Inside the sealed hull of a tracked robot, a controller board and three radio and sensor modules need a common carrier that can be fitted on the bench and lowered in from above. It rests on two welded ledges, each 25 mm wide, on walls 465 mm apart; their M5 threads lie 217 mm to either side of the middle and 75 mm ahead of and behind it. The board is 170 × 110 mm, with six M3 holes in two rows 100 mm apart at a pitch of 80 mm, and each module is 60 × 44 mm with M4 feet 72 mm apart. All of it weighs under 1 kg but shakes with the tracks; 150 a year.

The carrier spans 415 mm between the ledges and bears little weight, so stiffness against shaking counts more than strength. A 2 mm sheet of 5052, 456 × 200 mm, gets a 15 mm lip folded up along its front and rear edges. Aluminium needs no coating in a dry hull.

Its width leaves 4.5 mm to each wall, so it goes in without scraping. The four 6 mm holes give the M5 screws some room for the scatter of the welded ledges.

The board sits in the middle on six pressed-in standoffs, which keep its solder side off the sheet. The modules sit beside it on pressed-in nuts, so everything screws down from above. Their outermost nuts lie 191 mm from the middle, inside the ledges' edges at 207.5 mm, and so don't foul them. Laser cutting and two folds make the part.

CAD program (build123d, mm):

```python
"""Electronics tray."""

import math
from build123d import *

PANEL_T = 2
SEAM_GAP = 0.3  # corners are drawn open, as they leave the brake for the welder
CLINCH = {4: (5.4, 7.9, 2), 5: (6.4, 8.7, 2), 6: (8.7, 11, 4)}  # self-clinching nuts: shank, body, height; the knurl and undercut that hold them are left off
STANDOFF_D = {3: 4.2, 4: 7.1, 5: 7.1}
TRAY = (456, 200)
TRAY_LIP = 15
TRAY_SCREWS = (434, 150)
BOARD_HOLES = [(x, y) for x in (-80, 0, 80) for y in (-50, 50)]
MODULE_SCREWS = 72
MODULES_AT = {"Radio receiver": (-155, -45), "Video transmitter": (155, -45), "Radar unit": (-155, 40)}


def grid(width, height, x=0, y=0):
    """The four corners of a rectangle about (x, y)."""
    return [(x + a * width / 2, y + b * height / 2) for a in (-1, 1) for b in (-1, 1)]


def polar(radius, degrees):
    return radius * math.cos(math.radians(degrees)), radius * math.sin(math.radians(degrees))


def screw_pair(x, y, spacing, angle=0):
    return [(x + u, y + v) for u, v in (polar(spacing / 2, angle), polar(-spacing / 2, angle))]


def inset(corners, setbacks):
    """A flat outline whose edges are each moved inward by their setback."""
    points = [Vector(corner) for corner in corners]
    normal = facing(points)
    ways = [(b - a).normalized() for a, b in zip(points, points[1:] + points[:1])]
    moved = []
    for k, point in enumerate(points):
        before, after = ways[k - 1], ways[k]
        sine = before.cross(after).dot(normal)
        moved.append(point + (after * setbacks[k - 1] - before * setbacks[k]) / sine)
    return moved


def blunt(points, width):
    """Each corner as a list of points: a needle-sharp one is cut back to that width, which relieves its fold."""
    corners = []
    for k, point in enumerate(points):
        ways = [(points[(k + step) % len(points)] - point).normalized() for step in (-1, 1)]
        corners.append([point + way * width / (ways[0] - ways[1]).length for way in ways] if ways[0].get_angle(ways[1]) < 25 else [point])
    return corners


def facing(points):
    return sum((a.cross(b) for a, b in zip(points, points[1:] + points[:1])), Vector()).normalized()


def common_edge(first, second):
    """The numbers of the edges along which two panels meet, or None."""
    for i, (a, b) in enumerate(zip(first, first[1:] + first[:1])):
        way = (b - a).normalized()
        for k, (c, d) in enumerate(zip(second, second[1:] + second[:1])):
            in_line = max((p - a).cross(way).length for p in (c, d)) < 1e-4
            if in_line and min((c - a).dot(way), (b - a).length) - max((d - a).dot(way), 0) > 1:
                return i, k
    return None


def sheet_metal(thickness, panels, folds=None, relief=0):
    """Folded sheet with an inside radius of one thickness. Each panel is its outer face's sharp corners,
    anticlockwise from outside. folds pairs the panels that hang together (each with the next, if left out);
    others that meet leave a seam. The reliefs at a fold's ends reach so far past it."""
    panels = [[Vector(corner) for corner in panel] for panel in panels]
    folds = folds or [(k, k + 1) for k in range(len(panels) - 1)]
    normals = [facing(panel) for panel in panels]
    setbacks = [[0] * len(panel) for panel in panels]
    bends = []
    for a in range(len(panels)):
        for b in range(a + 1, len(panels)):
            if not (edges := common_edge(panels[a], panels[b])):
                continue
            i, k = edges
            way = (panels[a][(i + 1) % len(panels[a])] - panels[a][i]).normalized()
            angle = math.atan2(normals[a].cross(normals[b]).dot(way), normals[a].dot(normals[b]))
            lean, radius = abs(math.tan(angle / 2)), thickness * (2 if angle > 0 else -1)
            if (a, b) in folds:
                setbacks[a][i] = setbacks[b][k] = abs(radius) * lean + relief
                bends.append((a, i, b, k, way, angle, radius))
            else:
                setbacks[a][i] = setbacks[b][k] = thickness * lean + SEAM_GAP / 2
    flats = [blunt(inset(panel, back), thickness) for panel, back in zip(panels, setbacks)]
    solids = [Solid.extrude(Face(Wire.make_polygon(sum(flat, []))), -normal * thickness) for flat, normal in zip(flats, normals)]
    for a, i, b, k, way, angle, radius in bends:
        origin, inward = flats[a][i][-1], -normals[a] * thickness
        along = lambda panel, corner, which: (flats[panel][corner % len(flats[panel])][which] - origin).dot(way)
        start, end = origin + way * max(0, along(b, k + 1, 0)), origin + way * min(along(a, i + 1, 0), along(b, k, -1))
        section = Face(Wire.make_polygon([start, end, end + inward, start + inward]))
        land, degrees = way.cross(normals[a]) * relief, abs(math.degrees(angle))
        axis = Axis(start + land - normals[a] * radius, way * math.copysign(1, angle))
        solids.append(Solid.revolve(section.translate(land), degrees, axis))
        if relief:
            solids += [Solid.extrude(section, land), Solid.extrude(section.translate(land), land).rotate(axis, degrees)]
    return solids[0].fuse(*solids[1:], tol=1e-4).clean()


def strip(line, widths):
    """Panels of a strip that follows a line of (y, z); its outer face is on the line's right."""
    widths = widths if isinstance(widths, list) else [widths] * (len(line) - 1)
    return [[(w / 2, *a), (-w / 2, *a), (-w / 2, *b), (w / 2, *b)] for a, b, w in zip(line, line[1:], widths)]


def pierce(plane, thickness, diameter, places):
    """Round holes through a sheet whose outer face is the plane."""
    with BuildSketch(plane) as holes:
        with Locations(*places):
            Circle(diameter / 2)
    extrude(holes.sketch, amount=thickness + 0.5, both=True, mode=Mode.SUBTRACT)


half = TRAY[1] / 2
with BuildPart() as part:
    add(sheet_metal(PANEL_T, strip([(-half, TRAY_LIP), (-half, 0), (half, 0), (half, TRAY_LIP)], TRAY[0])))
    pierce(Plane.XY, PANEL_T, 6, grid(*TRAY_SCREWS))  # wide for the welded ledges' scatter
    pierce(Plane.XY, PANEL_T, STANDOFF_D[3], BOARD_HOLES)
    pierce(Plane.XY, PANEL_T, CLINCH[4][0], [hole for at in MODULES_AT.values() for hole in screw_pair(*at, MODULE_SCREWS)])

result = part.part
```
